Design the inner cover of a robot's battery bay, 150 a year, which yard staff take off by hand to reach the fuses. The bay's opening measures 262 × 184 mm in a flat frame 296 wide; upright bulkheads stand 109 mm before and behind its centre. A foam gasket lies on the frame, which has M4 threads at x = −125, 0 and 125 for y = ±99, and at x = ±139 for y = 0. Two 70 mm square fans, with 66 mm bores and fixing holes 61.5 mm apart, blow in at x = ±38; their frames stand 15 mm high and have a seal underneath. A foam filter strip, 10 thick and 30 high, must stand round them, below an outer lid whose underside is 29 mm above the cover. Some rain and dust get under that lid.

Nothing here needs a bend, so the cover is a flat 2 mm blank of 5052-H32, laser-cut, brushed at its edges and powder coated. At 292 × 212 mm it overlaps the opening by 15 mm at the sides and 14 mm at front and rear, and stays 3 mm clear of each bulkhead.

Eight 4.5 mm holes match the frame's threads and spread the gasket's pressure. The two 66 mm air holes equal the fans' bores, and leave a 10 mm bridge between them. They need no collars, as the fans' sealed frames keep out water that lies on the cover.

Twelve 4 mm holes take clinched studs, so no fan screw can drop into the battery bay. The cover's own eight screws are loose once undone, and must be taken away before it is lifted. Eight studs hold the fans. The other four stand at x = ±80, y = ±46 as posts for the filter strip, outside the fans' frames, which end at x = 73. The strip is 1 mm higher than the room under the lid, so the lid presses it down and closes its upper edge.

The part in build123d (millimetres):

```python
"""Battery cover."""

from math import cos, radians, sin, sqrt
from build123d import *

UP = (0, 0, 1)
SIDES = (1, -1)
HANGING = (Align.CENTER, Align.CENTER, Align.MAX)
CLEAR = {2: 2.4, 3: 3.4, 4: 4.5, 5: 5.5, 6: 6.6}  # ISO 273, medium
BODY_X = 148
BATTERY_BAY = 92
THIN = 2
LID_Y = 105
FAN_BORE = 66
FAN_PITCH = 61.5
FAN_X = 38
MAT_POSTS = (80, 46)


def at(point, way=UP, x=None):
    """A place whose z points along way: out of the work, for a hole or a screw."""
    return Plane(point, x_dir=x, z_dir=way).location


def polar(r, angle):
    return r * cos(radians(angle)), r * sin(radians(angle))


def circle(d, count, z=0, start=0, way=UP):
    return [at((*polar(d / 2, start + 360 * k / count), z), way) for k in range(count)]


def sunk(places, depth):
    return [p * Pos(0, 0, -depth) for p in places]


def behind(places, depth):
    """The same holes, seen from the far side of depth."""
    return [p * Rot(180, 0, 0) for p in sunk(places, depth)]


def within(frames, places):
    return [f * p for f in (frames if isinstance(frames, list) else [frames]) for p in (places if isinstance(places, list) else [places])]


COVER_HOLES = [at((x, s * (BATTERY_BAY + 7), 0)) for s in SIDES for x in (-125, 0, 125)] + [at((s * (BODY_X - 9), 0, 0)) for s in SIDES]
FANS = [Pos(s * FAN_X, 0, THIN) for s in SIDES]
FAN_HOLES = circle(FAN_PITCH * sqrt(2), 4, 0, 45)
COVER_STUDS = sunk(within(FANS, FAN_HOLES), THIN) + [Pos(s * MAT_POSTS[0], e * MAT_POSTS[1]) for s in SIDES for e in SIDES]


def drill(places, d, depth):
    with Locations(places):
        Cylinder(d / 2, depth, align=HANGING, mode=Mode.SUBTRACT)


with BuildPart() as cover:
    with BuildSketch():
        RectangleRounded(2 * BODY_X - 4, 2 * LID_Y + 2, 5)
    extrude(amount=THIN)
    drill(behind(COVER_HOLES, 0), CLEAR[4], THIN)
    drill(FANS, FAN_BORE, THIN)
    drill(behind(COVER_STUDS, 0), 4, THIN)

result = cover.part
```
